A brushless motor's drive must know where the rotor's poles are. A ring magnet on the shaft passes three Hall sensors for this, and the part wanted here holds that magnet. Distances are along the shaft from its step, away from the motor.

- Shaft: 9.97 mm across from 0 to 8.5 mm, with a flat 4 mm long centred at 5.7 mm. The flat is in line with the rotor's key.
- Magnet: ten poles, 14 mm bore, 24 mm outside, 3 mm thick. Its face lies at 0, toward the sensors, which sit at 10 mm radius.
- A fixed wall stands at 9.5 mm.
- The magnet's angle to the rotor must come right by itself at assembly.
- It must not weaken the magnet's field.
- 3,000 rpm, hardly any torque.
- 400 a year.

Steel next to the magnet would draw off part of its field, so the hub is 6061 aluminium, turned from bar.

A 13.94 mm spigot, 3 mm long, fits the magnet's bore and ends flush with its face, so nothing stands out toward the sensors. Behind it the body widens to 20 mm and gives the magnet a shoulder to be glued against. The 10 mm bore slides on the shaft up to the step. The hub is 8.5 mm long and stays 1 mm clear of the wall.

One radial M3 thread at 5.7 mm takes a set screw that bears on the shaft's flat. The screw both holds the hub and sets its angle. If the magnet is glued in a jig with a pole in line with that thread, and always of the same polarity, every motor comes out timed without adjustment. North and south alternate every 36 degrees, and the wrong one there would invert the Hall signals and turn the motor's torque round, so the jig must tell them apart. The 20 mm body gives the screw 5 mm of thread.

The model, in CadQuery:

```python
"""Magnet hub. z runs along the shaft, away from the motor, and the shaft's step lies at z = 120.5."""

import cadquery as cq

TARGET_BORE = 14
TARGET_T = 3
TARGET_Z = 120.5
TARGET_SHAFT, TARGET_HUB_D, TARGET_HUB_TO, TARGET_SCREW_Z = 10, 20, 129, 126.2
SHOULDER_Z = TARGET_Z + TARGET_T

spigot = (
    cq.Workplane("XY", origin=(0, 0, TARGET_Z))
    .circle((TARGET_BORE - 0.06) / 2)
    .circle(TARGET_SHAFT / 2)
    .extrude(TARGET_T)
)

# every rim is chamfered, but not the inner corner between spigot and shoulder
hub = (
    cq.Workplane("XY", origin=(0, 0, SHOULDER_Z))
    .circle(TARGET_HUB_D / 2)
    .circle(TARGET_SHAFT / 2)
    .extrude(TARGET_HUB_TO - SHOULDER_Z)
    .union(spigot)
    .edges("%CIRCLE")
    .filter(lambda e: e.radius() > TARGET_BORE / 2 or abs(e.Center().z - SHOULDER_Z) > 0.1)
    .chamfer(0.3)
)

# screw hole, through one wall only
screw_hole = (
    cq.Workplane("YZ", origin=(0, 0, TARGET_SCREW_Z))
    .circle(3 / 2)
    .extrude(TARGET_HUB_D / 2)
)

result = hub.cut(screw_hole)
```
